We need the rear closure of a gripper's air cylinder, 400 a year. Its back bolts against a flat robot plate, our datum z = 0; the cylinder lies toward +z.

The body's rear face is at z = 7, 128 mm across, with a 97 mm seat to centre in. A gasket clamped to 0.4 mm lies between. On a 112 mm circle the body has six M5 threads from 0° and three M8 clearance holes from 90°. Two 6 mm dowels at 45° and 225° must locate both plate and body.

The piston stops here, landing at z = 10.5 on a ring of 62 mm outside diameter. Its 40 mm hub then reaches back to z = 6.5, with a 45° flank.

Air outlets in the plate, with 6 x 1.5 O-rings, sit 53.5 mm from the axis at 75° and 105°. When hoses feed the body instead, M5 grub screws 5 mm long plug the closure's air holes. Switch leads leave at 30° and 150°, 56 mm out, and need 9 mm slots. Pressure is 8 bar at most.

Almost everything here is round, so I turn it from 6061-T6 bar, drill and slot it from the mounting face, and anodise it black.

The rim is 6.6 mm thick, which with the gasket brings the joint to z = 7. A 96.92 mm spigot centres it and ends at z = 10.5 as the piston's landing. A 50 mm dish, 4.5 mm deep with a 45° flank, clears the hub by 0.5 mm at its floor.

With a recess 2 mm deep behind, the floor is 4 mm thick. Taken as 4 mm over the whole 80 mm recess and simply supported, it sees 1.24 × 0.8 × 40² / 4² = 99 MPa at 8 bar, well under the alloy's yield of about 275 MPa.

The M5 heads are countersunk 0.3 mm below the face, so the flange sits flat on the plate. The air holes are tapped M5 for their plugs and have 9 mm O-ring seats, 1.1 mm deep.

CAD program (build123d, mm):

```python
"""Flange."""

from math import cos, radians, sin, tan
from build123d import *

CARBIDE_POINT = 140
EDGE = 0.5  # chamfer of outer edges and mouths
BODY_D = 128
BODY_REAR = 7
JAW_ANGLES = (270, 150, 30)  # jaws 1, 2 and 3
FIXING_ANGLE = 90  # the first of three, midway between the jaws
BOLT_CIRCLE, FIXING_D = 112, 10.5  # for three M8 bolts on ISO 7092 washers, into the robot's adapter plate
SEAT_D = 97
GASKET_CLAMPED = 0.4
PORT_SPREAD = 15
PORTS = ((FIXING_ANGLE + PORT_SPREAD, 39), (FIXING_ANGLE - PORT_SPREAD, 16.5))  # angle and z of the air ports in the body's side; the flange's air holes share only the angles
DIRECT_R = 53.5
DIRECT_THREAD = 5
DIRECT_SEAT_D = 9
DIRECT_SEAT_L = 1.1
SENSOR_JAWS = ((JAW_ANGLES[1], -1), (JAW_ANGLES[2], 1))  # the jaw's angle, and a side that the flange doesn't use
SENSOR_R = 56
LEAD_SLOT_W = 9
FLANGE_T = BODY_REAR - GASKET_CLAMPED
SPIGOT_D, SPIGOT_TOP, REAR_RECESS_D, REAR_RECESS_L = SEAT_D - 0.08, 10.5, 80, 2
DISH_D, DISH_DEPTH = 50, 4.5  # room for the disc's hub
FLANGE_SCREWS = 6
FLANGE_SCREW = 5
FLANGE_HOLE_D = 5.5
HEAD_SUNK = 0.3
LOCATOR_ANGLE = 45
LOCATOR_D = 6
PISTON_SCREW = 8
SUNK_HEAD_D = {4: 8.96, 5: 11.2, 8: 17.92}
FLANGE_SINK_D, PISTON_SINK_D = (SUNK_HEAD_D[size] + 2 * HEAD_SUNK for size in (FLANGE_SCREW, PISTON_SCREW))
DOWEL_TIGHT = 0.02
OUTWARD = (Align.MIN, Align.CENTER)
FLIP = Rot(180, 0, 0)


def polar(radius, angle):
    return radius * cos(radians(angle)), radius * sin(radians(angle))


DIRECT_PORTS = [polar(DIRECT_R, angle) for angle, _ in PORTS]


def turned(profile):
    """A solid of revolution about z from its (radius, z) corners."""
    with BuildPart() as solid:
        with BuildSketch(Plane.XZ):
            Polygon(*profile, align=None)
        revolve(axis=Axis.Z)
    return solid.part


def point_length(d, point):
    return d / 2 * tan(radians(90 - point / 2))


def drilled(d, depth, mouth=None, thread=None, clear=0, point=CARBIDE_POINT):
    """The room of a hole from z = 0 down, with the drill's point, a 90 degree mouth, a thread (size, length), and `clear` of room above it."""
    top = thread[0] if thread else d
    mouth = mouth or top
    profile = [(0, clear), (mouth / 2, clear)]
    if mouth > top:
        profile += [(mouth / 2, 0)] * bool(clear) + [(top / 2, (top - mouth) / 2)]
    if thread and thread[1] < depth:
        profile += [(top / 2, -thread[1]), (d / 2, -thread[1]), (d / 2, -depth)]
    else:
        profile += [(top / 2, -depth)]
    return turned(profile + [(0, -depth - point_length(d, point))])


def lead_slots():
    """The two slots in the rear rim by which the switches go in and their leads come out."""
    with BuildSketch() as slots:
        for angle, _ in SENSOR_JAWS:
            with PolarLocations(SENSOR_R, 1, angle):
                Circle(LEAD_SLOT_W / 2)
                Rectangle(BODY_D / 4, LEAD_SLOT_W, align=OUTWARD)
    return slots.sketch


outer, spigot, recess = BODY_D / 2, SPIGOT_D / 2, REAR_RECESS_D / 2
dish, floor = DISH_D / 2, SPIGOT_TOP - DISH_DEPTH
with BuildPart() as flange:
    add(turned([
        (0, REAR_RECESS_L), (recess, REAR_RECESS_L), (recess, EDGE), (recess + EDGE, 0), (outer - EDGE, 0), (outer, EDGE),
        (outer, FLANGE_T - EDGE / 2), (outer - EDGE / 2, FLANGE_T), (spigot, FLANGE_T),
        (spigot, SPIGOT_TOP - EDGE), (spigot - EDGE, SPIGOT_TOP), (dish, SPIGOT_TOP), (dish - DISH_DEPTH, floor), (0, floor)]))
    extrude(lead_slots(), FLANGE_T, mode=Mode.SUBTRACT)
    with Locations(FLIP):
        with PolarLocations(BOLT_CIRCLE / 2, 3, -FIXING_ANGLE):
            add(drilled(FIXING_D, FLANGE_T, FIXING_D + EDGE), mode=Mode.SUBTRACT)
        with PolarLocations(BOLT_CIRCLE / 2, FLANGE_SCREWS):
            add(drilled(FLANGE_HOLE_D, FLANGE_T, FLANGE_SINK_D), mode=Mode.SUBTRACT)
        with PolarLocations(BOLT_CIRCLE / 2, 2, -LOCATOR_ANGLE):
            add(drilled(LOCATOR_D - DOWEL_TIGHT, FLANGE_T, LOCATOR_D + 2 * EDGE), mode=Mode.SUBTRACT)
        with Locations(*[(x, -y) for x, y in DIRECT_PORTS]):
            CounterBoreHole(DIRECT_THREAD / 2, DIRECT_SEAT_D / 2, DIRECT_SEAT_L, FLANGE_T)

result = flange.part
```
